Trays of pipette tips drop into a stand and have a little play there. Something must nudge each tray to the same side every time, so that the robot finds the tips. Three trays per machine, 900 pieces a year.

Datum: the face on which the tray sits.
- The tray is 128 mm wide and 15 mm high. It can shift 0.2 mm either way from centre. One of the three sits 1 mm higher, on the rim of a box that has as much play again, so that tray can shift 0.4 mm.
- The stand's edge is 6 mm thick below the datum, and its side face lies 8 mm outside the tray's side.
- Free room: 10 mm outward from that face, 22 mm above the datum, 8 mm below the edge.
- The tray goes in and out from above with one hand, against no more than about 5 N.
- Ethanol and UV-C light.

A strip spring on the stand's side face has to bridge 8 mm and then press lightly. It is 20 mm wide and 0.3 mm thick. A flat foot with a 3.4 mm hole takes one M3 screw, and above it the arm leans in toward the tray.

The arm's rounded bend touches 12.5 mm above the seat, near the tray's top edge. The strip is bent 3° further than it sits, so free it stands about 0.65 mm inside the line of a centred tray. Once the tray has shifted by its 0.2 mm, about 0.45 mm remains, for an estimated push of 5 N. The higher tray shifts by 0.4 mm, which leaves about 0.25 mm and 3 N. Whether the tray goes in and out with no more than about 5 N is to be tested.

Above the contact the strip turns outward again, and its end stands over 1 mm clear of the tray's side to lead it in. That end is up to 2 mm above the tray and beside the fingers that lift it, where square corners of 0.3 mm steel could cut. So its two corners are rounded to 3 mm, and all edges of the strip are deburred.

Spring-hard 301 stainless keeps its shape and stands ethanol and UV. Blanks are laser-cut from strip, deburred, then formed.

The model, in build123d:

```python
"""Clip, drawn as it sits against a shifted tray. It is made with the bend above its foot at 53 degrees, not the 50 drawn here.

The origin is the screw hole, on the stand's side face and 3 mm below the brief's datum; y points up and z away from the tray.
"""

from math import hypot
from build123d import *

RIGHT = (1, 0, 0)
REAR = (0, 1, 0)
UP = (0, 0, 1)
CLIP_STRIP = 0.3
CLEARANCE = {2.5: 2.9, 3: 3.4, 4: 4.5, 5: 5.5, 6: 6.6}
CUT = Mode.SUBTRACT
WAYS = {"x": RIGHT, "y": REAR, "z": UP}


def across(axis, span):
    return {"x": Plane.YZ.offset(min(span)), "y": Plane.XZ.offset(-min(span)), "z": Plane.XY.offset(min(span))}[axis]


def pad(axis, span, corners, mode=Mode.ADD):
    """Extrudes an outline; a corner is (u, v) or (u, v, radius)."""
    turning = sum(a[0] * b[1] - b[0] * a[1] for a, b in zip(corners, corners[1:] + corners[:1]))
    with BuildSketch(across(axis, span)) as outline:
        Polygon(*[c[:2] for c in (corners if turning > 0 else corners[::-1])], align=None)
        for u, v, radius in (c for c in corners if len(c) == 3):
            fillet(outline.vertices().sort_by_distance((u, v, 0))[0], radius)
    extrude(outline.sketch, amount=max(span) - min(span), dir=WAYS[axis], mode=mode)


def rounds(axis, span, centres, d, mode=Mode.ADD):
    """Extrudes a circle at each centre."""
    with BuildSketch(across(axis, span)) as outline:
        with Locations(*centres):
            Circle(d / 2)
    extrude(outline.sketch, amount=max(span) - min(span), dir=WAYS[axis], mode=mode)


def fold(axis, span, line, t, radius=None):
    """Bent sheet. One face follows the line, the metal lies to its left, and bends have an inner radius of one thickness unless given."""
    radius = radius or t
    lefts = [((a[1] - b[1]) / hypot(b[0] - a[0], b[1] - a[1]), (b[0] - a[0]) / hypot(b[0] - a[0], b[1] - a[1])) for a, b in zip(line, line[1:])]
    face, back = [], []
    for (u, v), m, n in zip(line, lefts[:1] + lefts, lefts + lefts[-1:]):
        reach, turn = t / (1 + m[0] * n[0] + m[1] * n[1]), m[0] * n[1] - m[1] * n[0]
        radii = [(), ()] if m == n else [(radius + t,), (radius,)] if turn > 0 else [(radius,), (radius + t,)]
        face.append((u, v, *radii[0]))
        back.append((u + reach * (m[0] + n[0]), v + reach * (m[1] + n[1]), *radii[1]))
    pad(axis, span, face + back[::-1])


O = [(0, 0)]

with BuildPart() as clip:
    fold("x", (-10, 10), [(-6, 0), (7.5, 0), (15, -8.9), (20, -6)], CLIP_STRIP, 2)
    rounds("z", (0, 1), O, CLEARANCE[3], CUT)
    fillet(clip.faces().sort_by(Axis.Y)[-1].edges().sort_by(SortBy.LENGTH)[:2], 3)  # beside the fingers that lift the tray; all edges are deburred too

result = clip.part
```
